Seal needed between the rear shield of a 40 mm square servo motor and the cover over its encoder.

Both faces are flat and share the frame's outline, with two opposite corners cut back to 12.5 mm from the axis, but draft leaves the shield's edge 0.3 mm inside the cover's. On the cable side both parts have a flat, 23 mm wide and 19.3 mm from the axis. The cover's cavity is 31.6 mm across. At (16.3, 16.3) and (-16.3, -16.3) the cover has collars, 5.2 mm across, round its two screws. They stand on the shield and hold the faces 0.8 mm apart. The shield also has two screw notches open to its sides; they come within 17.5 mm of the axis.

The joint must keep out dust and splashed water, and sits at up to 95 °C for years. It is opened now and then for service. 10,000 a year.

Years at 95 °C under squeeze would set many rubbers, so I use silicone. A soft grade suits it, because only two screws press the cover down. The shape is flat, so it is cut from 1 mm sheet with a steel-rule die.

In the 0.8 mm gap the sheet is squeezed by a fifth. The collars set that, not the hand on the screwdriver.

The opening is 31.6 mm, the same as the cavity. This leaves a land of about 1.7 mm between cavity and screw notches, the narrowest place in the seal. Elsewhere the gasket follows the frame's outline, 0.1 mm inside it. So it stands out 0.2 mm past the shield's drafted edge, and 0.6 mm past the flat on the cable side. The seal doesn't suffer: at the flat it still has 3.5 mm of land. Two 5.3 mm holes fit over the collars and place it while the cover goes on.

The model, in build123d:

```python
"""Cover gasket."""

from build123d import *

FRAME = 40
HALF = FRAME / 2
CORNER_R = 3.5  # the two full corners
RELIEF, RELIEF_R, RELIEF_EDGE_R = 12.5, 3.5, 0.8  # the two corners that clear the mounting screws
GASKET_T = 1
COVER_SCREWS = [(16.3, 16.3), (-16.3, -16.3)]
COVER_FOOT_D = 5.2  # collars that stand on the shield and set the gasket's squeeze
COVER_ROOM_D = 31.6


def outline(corners, plane=Plane.XY):
    """A sketch through corners (x, y) or (x, y, radius)."""
    with BuildSketch() as sketch:
        Polygon(*[corner[:2] for corner in corners], align=None)
        for x, y, radius in (corner for corner in corners if len(corner) == 3):
            fillet(sketch.vertices().sort_by_distance((x, y, 0))[0], radius)
    face = sketch.sketch.face()
    return plane * (face if face.normal_at().Z > 0 else -face)


def half_turn(corners):
    """Completes an outline that repeats after half a turn."""
    return corners + [(-x, -y, *radius) for x, y, *radius in corners]


FRAME_OUTLINE = half_turn([(HALF, HALF, CORNER_R), (-RELIEF, HALF, RELIEF_EDGE_R), (-RELIEF, RELIEF, RELIEF_R), (-HALF, RELIEF, RELIEF_EDGE_R)])

with BuildPart() as gasket:
    with BuildSketch():
        add(outline(FRAME_OUTLINE))
        offset(amount=-0.1)
        Circle(COVER_ROOM_D / 2, mode=Mode.SUBTRACT)
        with Locations(*COVER_SCREWS):
            Circle(COVER_FOOT_D / 2 + 0.05, mode=Mode.SUBTRACT)
    extrude(amount=GASKET_T)

result = gasket.part
```
